- Design the arm that joins a furnace lid to its hinge pin, and stops the lid at 110° so that it stays open by its own weight.
- Datum: the pin's axis at mid-width, lid closed, y to the rear, z up.
- Lid: a 2 mm steel cylinder, 122 mm across, its axis at y = -104. Its wall is free from z = -11 to z = 20.
- Bracket: two upright plates, 60 mm over their outsides, from y = -10 to y = 10, rounded to a 10 mm radius about the pin. The lid may stop against their rear edges.
- Pin: 6 mm. A 1.6 mm washer goes on each side of the bracket.
- Design load: 60 N to the rear on the lid's knob. With the lid open, the knob is 95.5 mm above the pin and 117 mm to one side.
- Hot, dusty and without oil.
- Output: 3,000 a year.

One folded channel can be arm, hinge and stop together. I cut it by laser from 2.5 mm mild steel S235, which bends and welds well, and paint it once it is welded to the lid.

- The channel is 64.2 mm wide inside. Bracket and washers fill 63.2 mm, which leaves 0.5 mm of play a side.
- The underside of its top lies 16 mm above the pin and clears the bracket's rounded ends by 6 mm.
- The top runs 14.7 mm behind the pin. At 110° its rear edge meets the bracket's rear edges, 19.3 mm below the pin.
- The 60 N pull presses on that stop with 60 × 95.5 / 19.3 = 297 N. The nearer pin hole may carry 30 + 60 × 117 / 66.7 + 297 = 432 N, or 432 / (6 × 2.5) = 29 MPa of bearing pressure. Leaf and weld are to be tested.
- The top's front edge is cut to the lid's 61 mm radius for welding. The bends stop short of the lid, so only flat sheet meets it.

CAD program (CadQuery, mm):

```python
"""Hinge leaf."""

from math import cos, radians, sin, sqrt
import cadquery as cq

LID_D = 122
HINGE_T = 2.5
HINGE_Y = 104
LID_OPEN = 110
POST_W = 60
EAR_R = 10
LEAF_UP, PIN_WASHER, SIDE_PLAY = 16, 1.6, 0.5
LEAF_W = POST_W + 2 * (PIN_WASHER + SIDE_PLAY + HINGE_T)
LEAF_TAIL = (LEAF_UP * sin(radians(LID_OPEN)) - EAR_R) / -cos(radians(LID_OPEN))  # meets the post when open
LEAF_FRONT, LEAF_RELIEF = (sqrt((LID_D / 2) ** 2 - (LEAF_W / 2 - i * HINGE_T) ** 2) - HINGE_Y for i in (1, 2))
PIN_HOLE = 6.4


def channel(width, leg, t):
    """Sheet bent down at both sides to an inside radius of t."""

    def block(w, h, r):
        return (
            cq.Workplane("XZ", origin=(0, LEAF_TAIL, -EAR_R))
            .center(0, h / 2)
            .rect(w, h)
            .extrude(LEAF_TAIL - LEAF_FRONT)
            .edges("|Y and >Z")
            .fillet(r)
        )

    return block(width, leg, 2 * t).cut(block(width - 2 * t, leg - t, t))


leaf = (
    channel(LEAF_W, LEAF_UP + HINGE_T + EAR_R, HINGE_T)
    .edges("|X and <Z and >Y")
    .fillet(EAR_R)
)

# the bends stop short of the lid
relief = (
    cq.Workplane("XY")
    .box(LEAF_W, LID_D, 2 * HINGE_T, centered=(True, False, True))
    .translate((0, LEAF_RELIEF - LID_D, LEAF_UP))
)
lid = (
    cq.Workplane("XY", origin=(0, -HINGE_Y, LEAF_UP + HINGE_T / 2))
    .circle(LID_D / 2)
    .extrude(HINGE_T, both=True)
)
pin = cq.Workplane("YZ").circle(PIN_HOLE / 2).extrude(LEAF_W, both=True)

result = leaf.cut(relief).cut(lid).cut(pin)
```
